- Front wall of the shallow tray in which a benchtop wafer dryer stands. The tray catches leaks and drains at its rear.
- Datum: the cabinet's front plane, its middle, and the underside of the tray's floor.
- Floor: polypropylene, 10 mm thick, 394 mm wide; its front edge lies 7 mm behind the front plane.
- Side walls: polypropylene, 6 mm thick, 52 mm high, outer faces 200 mm either side of the middle. Their front ends also lie 7 mm back.
- The front panel above is 400 mm wide, with upright edges rounded to 3 mm. Its lowest point is 52.3 mm up.
- A steel frame inside starts 15 mm behind the front plane.
- Joints to floor and sides must hold water, and the parts should find their own places.
- The feet carry the machine's weight through the floor, so this wall bears none.
- Clean room: no rust, no particles. 120 a year.

This wall has to close a tray tightly, but carries no weight. It is routed from polypropylene sheet, which cannot rust and can be hot-gas welded to the floor and sides, since they are of the same plastic.

The wall is 400 mm wide, 52 mm high and 10 mm thick, which leaves 5 mm to the steel frame. A height of 52 mm keeps it 0.3 mm under the front panel.

The back is rebated 3 mm deep, 10 mm high along the foot and 6 mm wide at both ends. The full thickness then stands on the floor and fits between the side walls. That sets height, width and squareness before welding; plain butt joints would need a fixture for all three. 7 mm of plastic remains in front of each joint.

The upright outer edges have a 3 mm radius, to run on from the panel above. The top outer edge has a 1.5 mm chamfer.

The part in FreeCAD (millimetres):

```python
"""Plinth front."""

import FreeCAD as App
import Part
from FreeCAD import Vector

WIDTH = 400
SKIN = 10
FOOT_H = 3
PLINTH_TOP = 55
LAP = 3  # the rebates that locate the polypropylene panels for welding
EDGE_R = 3
SEAM_EDGE = 1.5
HALF = WIDTH / 2
PLINTH_H = PLINTH_TOP - FOOT_H
PLINTH_WALL = 6
PLINTH_IN = HALF - PLINTH_WALL


def plinth_end():
    """Its outer face is z = 0; its back is rebated for the floor and the sides."""
    front = Part.makeBox(WIDTH, PLINTH_H, SKIN - LAP, Vector(-HALF, 0, LAP - SKIN))
    back = Part.makeBox(2 * PLINTH_IN, PLINTH_H - SKIN, SKIN, Vector(-PLINTH_IN, SKIN, -SKIN))
    return front.fuse(back).removeSplitter()


piece = plinth_end()
side_edges = [
    e for e in piece.Edges
    if abs(e.CenterOfMass.z) < 1e-4 and abs(abs(e.CenterOfMass.x) - HALF) < 1e-4
]
piece = piece.makeFillet(EDGE_R, side_edges)

seam = Part.makePolygon([
    Vector(-HALF, PLINTH_H - SEAM_EDGE, 0),
    Vector(-HALF, PLINTH_H, 0),
    Vector(-HALF, PLINTH_H, -SEAM_EDGE),
    Vector(-HALF, PLINTH_H - SEAM_EDGE, 0),
])
piece = piece.cut(Part.Face(seam).extrude(Vector(WIDTH, 0, 0)))

result = piece
Part.show(result)
```
